Where a robot's cable bundle enters a turning joint, it must be held still on one side so that it twists only inside the joint. Each arm has two such places, so 8,000 holders a year are needed. A single M4 thread in a flat boss is the datum. The bundle is 13 mm thick and runs parallel to that screw, with its centre 50.5 mm away; it should be tied 16 mm above the boss. In one of the places the holder lies in a milled channel 14 mm wide, which ends 8 mm behind the screw in corners of 5.5 mm radius. Beyond the tie the bundle twists by up to 190° each way, and its wires must not slide along or chafe. It is dry inside the casting.

A strip bent to an L does the job: one leg reaches from the screw to the bundle, the other stands up beside it and gives the tie a length to lie along. The upright's outer face is 44 mm from the screw, which puts the centre of a 13 mm bundle at the 50.5 mm asked.

The strip is 12 mm wide to suit the 14 mm channel, whose walls then keep it from turning about its one screw. Left square, the two corners behind the screw foul the channel's round ones by 0.2 mm, so they are rounded to 2 mm, which clears the casting by 0.6 mm. At 16 mm up, a half-round notch in each edge leaves a 7 mm waist, and the cable tie can't creep off. The leg goes on to 22 mm, with room for a sleeve that keeps the wires off the steel.

It is 1.5 mm DC01, zinc-plated. At 8,000 a year a compound die pays for blank, hole and notches together; the single bend, of 1.5 mm inner radius, is made on a brake.

The model, in CadQuery:

```python
"""Cable bracket."""

import cadquery as cq

CLEARANCE = {2.5: 2.9, 3: 3.4, 4: 4.5, 5: 5.5, 10: 11}
BAR_WIDTH = 12
BAR_THICK = 1.5
BRACKET_REACH = 44
BRACKET_LEG = 22
BRACKET_CORNER = 2  # clears the round corners of the milled channel
TIE_NOTCH = 5
TIE_FROM_END = 6


def folded(reach, leg, thick, width):
    """A strip with one upright leg; the inner bend radius is one thickness."""
    bend = 2 * thick
    return (
        cq.Workplane("XZ")
        .moveTo(-6, 0)
        .lineTo(reach - bend, 0)
        .tangentArcPoint((reach, bend), relative=False)
        .lineTo(reach, leg)
        .lineTo(reach - thick, leg)
        .lineTo(reach - thick, bend)
        .tangentArcPoint((reach - bend, thick), relative=False)
        .lineTo(-6, thick)
        .close()
        .extrude(width / 2, both=True)
    )


def tie_notches(x, z):
    """A waist that keeps the cable tie from slipping off."""
    return (
        cq.Workplane("YZ", origin=(x - 3, 0, z))
        .pushPoints([(side * BAR_WIDTH / 2, 0) for side in (1, -1)])
        .circle(TIE_NOTCH / 2)
        .extrude(6)
    )


reach = BRACKET_REACH

bracket = (
    folded(reach, BRACKET_LEG, BAR_THICK, BAR_WIDTH)
    .faces("<Z")
    .workplane(origin=(0, 0, 0))
    .hole(CLEARANCE[4])
    .cut(tie_notches(reach, BRACKET_LEG - TIE_FROM_END))
)
bracket = bracket.edges("|Z").edges("<X").fillet(BRACKET_CORNER)  # the two behind the screw

result = bracket
```
